How does an owner lift a filter basket out of a pool robot with one finger? That is this piece. Full of leaves and water, the basket weighs 20 N.

Datum: the middle of the basket's floor, x along the basket, y across it, z up. The piece stands in a socket that is 7.2 mm wide in x, runs from y = 10.9 to 28.1 and is 8 mm deep. The basket is PP and about 70 mm wide inside.

An inlet flap swings up beside it. Keep clear of y = -25 to -2 up to z = 34. The lid closes at z = 140. The finger comes in along x, near the top, and should pull on the far side of the middle, at about y = -24.

Wet all season, in chlorinated or salt water, and it must not come loose. 20,000 a year.

The foot is on one side of the flap and the finger on the other, so the piece is a post that leans across above the flap and ends in a hook. At z = 34 its near edge is still at y = 4, clear of the flap. The bar's top is at 126 mm, 14 mm under the lid.

It is moulded in PP, so that the 17 × 7 mm foot can be welded into the PP socket.

A solid 7 mm bar would sink and cool slowly. It is a channel instead, open on one side, with walls of about 2 mm, and it draws straight out of a two-plate mould. The post is widest at the foot, where the moment is greatest: 20 N × 44 mm = 0.88 N m, or about 4 MPa.

The bar is 9 mm high. Radii of 13 mm outside and 4 mm inside ease the bend where the finger pulls.

The model, in build123d:

```python
"""Basket bail. The hook that a basket is lifted by: a channel, open on one side."""

from build123d import *

BAIL_Y, BAIL_T, BAIL_H, BAIL_TIP, BAIL_BAR = (11, 28), 7, 126, -29, 9


def bail_outline(x, inset):
    high, socket, neck, tip, bar = BAIL_H, 10, -12, BAIL_TIP, BAIL_BAR
    front, back, top, under = BAIL_Y[0] + inset, BAIL_Y[1] - inset, high - inset, high - bar + inset
    with BuildSketch(Plane.YZ.offset(x)) as outline:
        Polygon((front, inset), (back, inset), (back, socket), (neck - 0.7 * inset, top), (tip + inset, top), (tip + inset, under), (neck - 7 + 0.7 * inset, under), (front, socket), align=None)
        fillet([v for v in outline.vertices() if abs(v.Y - top) < 0.1 and v.X > tip + 3], 13 - inset)
        fillet([v for v in outline.vertices() if abs(v.Y - under) < 0.1 and tip + 3 < v.X < neck - 3], 4 + inset)
    return outline.sketch


with BuildPart() as bail:
    loft([bail_outline(BAIL_T / 2, 0), bail_outline(-BAIL_T / 2, 0.12)], ruled=True)
    loft([bail_outline(BAIL_T / 2, 1.9), bail_outline(2 - BAIL_T / 2, 2)], ruled=True, mode=Mode.SUBTRACT)

result = bail.part
```
